Background: the track wheels of a cleaning robot are plastic. Each wheel half has a flat web, 3.5 mm thick, that four M5 screws pull against a metal hub flange. Plastic creeps under screw heads, and the joint must stay tight for years.

What the part has to do and fit:
- Spread the pull of the four screws, about 4.3 kN each, over the web at no more than 10 MPa.
- Screws: on a 55 mm circle, 90 degrees apart, with heads 9.5 mm in diameter.
- Inside, a hub 40 mm in diameter passes through.
- Outside, a wall of the wheel stands at 68 mm diameter.
- It gets wet and gritty.
- 1,600 a year.

Under a bare screw head the web would carry 4,300 N on 47 mm², or 91 MPa, and would soon creep. One ring under all four heads eases that, but doesn't solve it alone.

The hub and the wheel's wall set the room. A 41 mm bore clears the hub by 0.5 mm all round, and a 65 mm outside diameter stays 1.5 mm from the wall. Less the four 5.5 mm holes, that leaves about 1,900 mm², so 17.2 kN would press with 9 MPa on average.

The ring is 3 mm thick, which is too weak to carry the load from the heads into the spans between them. Spread evenly, 17.2 kN is 100 N per mm of ring, and over the 43 mm from screw to screw it bends the ring with 100 × 43² / 12, or 15.4 N m. Beside a hole the section is 6.5 × 3² / 6, or 9.8 mm³, so the stress would be nearly 1,600 MPa, and the sheet yields at about 190 MPa. The pull would therefore stay near the heads. Even if it spread at 45 degrees through the ring, each head would press on only about 140 mm² of web, with 31 MPa.

Alone, the ring would miss the 10 MPa threefold. The designer of the wheel half is therefore asked for a knurled stainless steel sleeve at each screw, 9 mm outside, 5.5 mm inside and 3.6 mm long, moulded into the web and 0.05 mm proud of both its faces. The ring relies on these sleeves: until the web has them, the 10 MPa is missed, and neither ring nor wheel may be made. They belong to the wheel half, so the model below doesn't show them. Under 31 MPa the web gives only about 0.01 mm, so a sleeve shorter than the web could leave the pull on the plastic. With the longer one the pull runs through metal, and creep of the web can't slacken the screws. The web itself isn't clamped: the knurls hold it tight, and the ring keeps it from working off them. A sleeve presses on the ring with 4,300 N on 40 mm², or 108 MPa, which the sheet bears, so the ring keeps its shape. The 9.5 mm heads lie wholly on it.

As a flat piece it is cut by laser from aluminium sheet. Even at 1,600 a year it needs no stamping tool, and it doesn't rust in the wet.

The model, in OpenSCAD:

```openscad
// Clamp ring. Lies between the heads of four screws and the plastic web, which needs a steel sleeve at each screw to take the pull; without sleeves the web would carry 31 MPa near the heads.

$fn = 96;

eps = 0.01;

CLEAR = 5.5;  // M5
CLAMP_D = 65;
CLAMP_T = 3;
HUB_D = 40;
WHEEL_PCD = 55;

HUB_BOLTS = [for (a = [0 : 45 : 315]) a];  // the two halves take every other one

// Holes square to each place, right through a piece of thickness t.
module pierce(places, d, t) {
    for (a = places)
        rotate([0, 0, a])
            translate([WHEEL_PCD / 2, 0, -eps])
                cylinder(d = d, h = t + 2 * eps);
}

module make_washer(bore, d, t) {
    difference() {
        cylinder(d = d, h = t);
        translate([0, 0, -eps])
            cylinder(d = bore, h = t + 2 * eps);
    }
}

difference() {
    make_washer(HUB_D + 1, CLAMP_D, CLAMP_T);
    pierce([for (i = [0 : 2 : 7]) HUB_BOLTS[i]], CLEAR, CLAMP_T);
}
```
